The spray tank on our crop-spraying drone is refilled many times a day by people in wet gloves. It needs a cap that seals when the drone tilts and still lets air in as the tank empties. 100 a year.

Heights from the tank's top face:
- The neck has a 96 mm outside thread of 3 mm pitch, from 7 up to its rim at 19. Its flange, 102 mm across, is 2 mm high.
- A flat rubber gasket, 80.6 to 96.6 mm across and 2 thick, lies on the rim. Squeeze it by about 20%, and never by more than 30%. It has to stay in the cap when that comes off.
- A bought vent valve snaps into a 4 mm hole at the centre. It grips a thickness of 4.6 mm.

The cap is tightened by hand only. It lives in pesticide and sun.

Polypropylene stands up to the spray liquids. Sun turns the plain grade brittle, and a cracked cap leaks pesticide, so the disc must be of a UV-stabilised grade. At this number I turn the cap from a disc and mill its grip, so no mould is needed.

The gasket sets the depth. With the rim of the cap 2.2 mm above the tank, the roof's underside comes to 20.6. That squeezes the gasket to 1.6 mm, or 20%. Tightened further, the cap meets the neck's flange after 0.2 mm, at 30%. A relief of 97 mm behind the thread holds the gasket in. About three turns of thread engage.

The skirt is 104 mm across and 23 mm high, with 18 small blended ribs for wet gloves and a wider lip at the foot.

The roof is 4.6 mm thick, as the vent valve wants. A 76 mm dish, 2 mm deep, thins it elsewhere, and an 8 mm island keeps the full thickness round the 4 mm hole.

The model, in CadQuery:

```python
"""Filler cap. z = 0 is its rim, which stands 2.2 above the tank's top face when the cap is shut."""

import math

import cadquery as cq

NECK_FLANGE = 2
GASKET_T = 2
GASKET_SQUEEZE = 0.4
FILLER_THREAD = 96
FILLER_H = 19
FILLER_CAP_D, FILLER_RIB, FILLER_RIBS, FILLER_CAP_H, FILLER_DISH = 104, 1.2, 18, 23, 76
CAP_Z = NECK_FLANGE + 0.2  # a cap's rim meets the flange before its gasket is squeezed more than 30%
VENT_D = 4


def cap_inside(thread, neck_height):
    """A cap's hollow: lead-in, thread, and the relief that keeps the gasket."""
    roof = neck_height + GASKET_T - GASKET_SQUEEZE - CAP_Z
    return [(thread + 2, 0), (thread, 1), (thread, roof - 5), (thread + 1, roof - 5), (thread + 1, roof)]


FILLER_CAP_INSIDE = cap_inside(FILLER_THREAD, FILLER_H)
FILLER_LIP, FILLER_CROWN, FILLER_DISH_DEPTH, FILLER_PIP = 2, 4, 2, 8


def turned(outline):
    """A solid turned about Z from its outline, a list of (diameter, station)."""
    points = [(0, outline[0][1])] + [(d / 2, z) for d, z in outline] + [(0, outline[-1][1])]
    return cq.Workplane("XZ").polyline(points).close().revolve(360, (0, 0), (0, 1))


def filler_ribs(height):
    """The cap's grip: narrow ribs, blended into the skirt."""

    def is_rib_root(edge):
        c = edge.Center()
        return abs(math.hypot(c.x, c.y) - FILLER_CAP_D / 2) < 0.01 and abs(c.y) > 0.01

    ribs = (
        cq.Workplane("XY")
        .polarArray(FILLER_CAP_D / 2, 180 / FILLER_RIBS, 360, FILLER_RIBS)
        .circle(FILLER_RIB - 0.1)
        .extrude(height)
    )
    return (
        cq.Workplane("XY")
        .circle(FILLER_CAP_D / 2)
        .extrude(height)
        .union(ribs)
        .edges("|Z")
        .filter(is_rib_root)
        .fillet(3.2)
    )


lip = cq.Workplane("XY").circle(FILLER_CAP_D / 2 + FILLER_RIB).extrude(FILLER_LIP)
dish = (
    cq.Workplane("XY", origin=(0, 0, FILLER_CAP_H))
    .circle(FILLER_DISH / 2)
    .circle(FILLER_PIP / 2)
    .extrude(-FILLER_DISH_DEPTH)
)
vent = cq.Workplane("XY").circle(VENT_D / 2).extrude(FILLER_CAP_H)

result = (
    cq.Workplane("XY")
    .circle(FILLER_CAP_D / 2)
    .extrude(FILLER_CAP_H)
    .faces(">Z")
    .edges()
    .fillet(FILLER_CROWN)
    .union(filler_ribs(FILLER_CAP_H - FILLER_CROWN - 1))
    .union(lip)
    .cut(dish)
    .cut(turned(FILLER_CAP_INSIDE))
    .cut(vent)
)
```
